A robot's removable wrist has its own short hollow shaft, which takes its drive from a longer one in the forearm and passes it to a mitre gear.

Measured from the rear end:
- 0 to 22 mm lies in the long shaft's socket, 20 mm bore, with a keyway 3 mm wide. It must slide in by hand.
- 24 to 36 and 87 to 99 mm: ball bearings with 25 mm bores, fitted from opposite ends.
- From 99 mm: a keyed mitre gear, bore 20 mm, with a shim behind it.
- A second shaft, 10 mm thick, runs inside at its own speed. Its bearings, 16 mm outside and 5 mm wide, lie flush with both ends; the front one ends at 118 mm.

The torque is about 2 N m at up to 3,470 rpm. Yearly need: 300.

The seats step up towards the middle: 20, 25, 30, 25 and 20 mm. Each bearing slides on from its own end and stops against the 30 mm shoulder, which is 51 mm long and sets their distance.

The rear stub is 19.96 mm, loose enough to enter the socket by hand. The gear's seat is 19.98 mm, closer, because it governs how the mitre teeth run. The bearing seats are 25.01 mm for a light press.

A 13 mm bore clears the inner shaft by 1.5 mm and opens to 16.02 mm at both ends for its bearings. That leaves 2 mm of wall there. The keyseats are 3 mm wide and 1.8 deep and lie beyond the bearing pockets, over the 13 mm bore, where 1.7 mm remains beneath them. Such thin sections are why I choose 42CrMo4, turned from tube. Both keyseats are milled in one set-up, so gear and socket keep their alignment.

CAD program (build123d, mm):

```python
"""Pinion shaft. z is the distance from the robot's elbow along the forearm: the rear end lies at z = 561, the gear's end at z = 679."""

from typing import NamedTuple
from build123d import *

FOREARM = 700
SLIP = 0.04
SEAT = 0.01
BOND = 0.02  # play in a seat that is filled with retaining compound
KEY = {8: (2, 1.2, 1), 11: (4, 2.5, 1.8), 12: (4, 2.5, 1.8), 20: (3, 1.8, 1.4), 22: (6, 3.5, 2.8), 25: (3, 1.8, 1.4)}
WRIST_REAR = -112
ADAPTER = 14
PINION_BEARING = -40
PINION_D = 20
COUPLING = 24
WRIST_RECESS = 3
SMALL_MOUNT = 21
MITRE_BALLS = (8, 16, 5)
PINION_BALLS = (25, 47, 12)


class Turned(NamedTuple):
    """Steps (diameter, up to z) from start on; (from diameter, to diameter, up to z) is a cone."""
    outside: list
    inside: list = ()
    start: float = 0
    edge: float = 0.4

    def rims(self):
        """Outside and inside as (r, z), both with z rising, and their edges broken."""
        def corners(steps):
            levels = [self.start, *(step[-1] for step in steps)]
            points = [p for step, z in zip(steps, levels) for p in ((step[0] / 2, z), (step[-2] / 2, step[-1]))]
            return [p for k, p in enumerate(points) if k == 0 or p != points[k - 1]]

        outer, inner = corners(self.outside), corners(self.inside or [(0, self.outside[-1][-1])])
        loop, broken = [Vector(p) for p in outer + inner[::-1]], []
        for before, p, after in zip(loop[-1:] + loop, loop, loop[1:] + loop[:1]):
            a, b = p - before, after - p
            size = min(self.edge, 0.45 * a.length, 0.45 * b.length) * (p.X > 0 and a.normalized().cross(b.normalized()).Z > 0.99)
            broken.append([p - a.normalized() * size, p + b.normalized() * size] if size else [p])
        flat = lambda groups: [(round(p.X, 4), round(p.Y, 4)) for group in groups for p in group]
        return flat(broken[:len(outer)]), flat(broken[len(outer):])[::-1]

    def spin(self, at=Plane.XY, mode=Mode.ADD):
        outer, inner = self.rims()
        with BuildSketch(Plane(at.origin, x_dir=at.x_dir, z_dir=-at.y_dir)) as half:
            Polygon(*outer, *inner[::-1], align=None)
        return revolve(half.sketch, Axis(at.origin, at.z_dir), mode=mode)


class Keyseat(NamedTuple):
    """On the +X side of a shaft along Z."""
    shaft: float
    z: float
    length: float = 8

    def floor(self):
        return Plane((self.shaft / 2 - KEY[self.shaft][1], 0, self.z), x_dir=(0, 0, 1), z_dir=(1, 0, 0))

    def cut(self, mode=Mode.SUBTRACT):
        with BuildSketch(self.floor()) as slot:
            SlotOverall(self.length, KEY[self.shaft][0])
        extrude(slot.sketch, KEY[self.shaft][0], mode=mode)


def machine(*features):
    for feature in features:
        feature.cut()


def turned(shape, *features):
    with BuildPart() as piece:
        shape.spin()
        machine(*features)
    return piece.part


TUBE_END = FOREARM + WRIST_REAR - ADAPTER
WRIST_START = TUBE_END + ADAPTER - WRIST_RECESS
SPACER_START, SPACER_END = WRIST_START + PINION_BALLS[2], FOREARM + PINION_BEARING - PINION_BALLS[2]
PINION_START = WRIST_START - COUPLING
PINION_END = FOREARM - SMALL_MOUNT
MITRE_SEAT = MITRE_BALLS[1] + BOND
PINION_SHAFT = Turned([(PINION_D - SLIP, WRIST_START), (25 + SEAT, SPACER_START), (30, SPACER_END), (25 + SEAT, FOREARM + PINION_BEARING), (PINION_D - BOND, PINION_END)],
                      [(MITRE_SEAT, PINION_START + MITRE_BALLS[2]), (13, PINION_END - MITRE_BALLS[2]), (MITRE_SEAT, PINION_END)], PINION_START)
PINION_SHAFT_KEYS = [Keyseat(PINION_D, PINION_START + 14, 10), Keyseat(PINION_D, FOREARM + PINION_BEARING + 6, 10)]

result = turned(PINION_SHAFT, *PINION_SHAFT_KEYS)
```
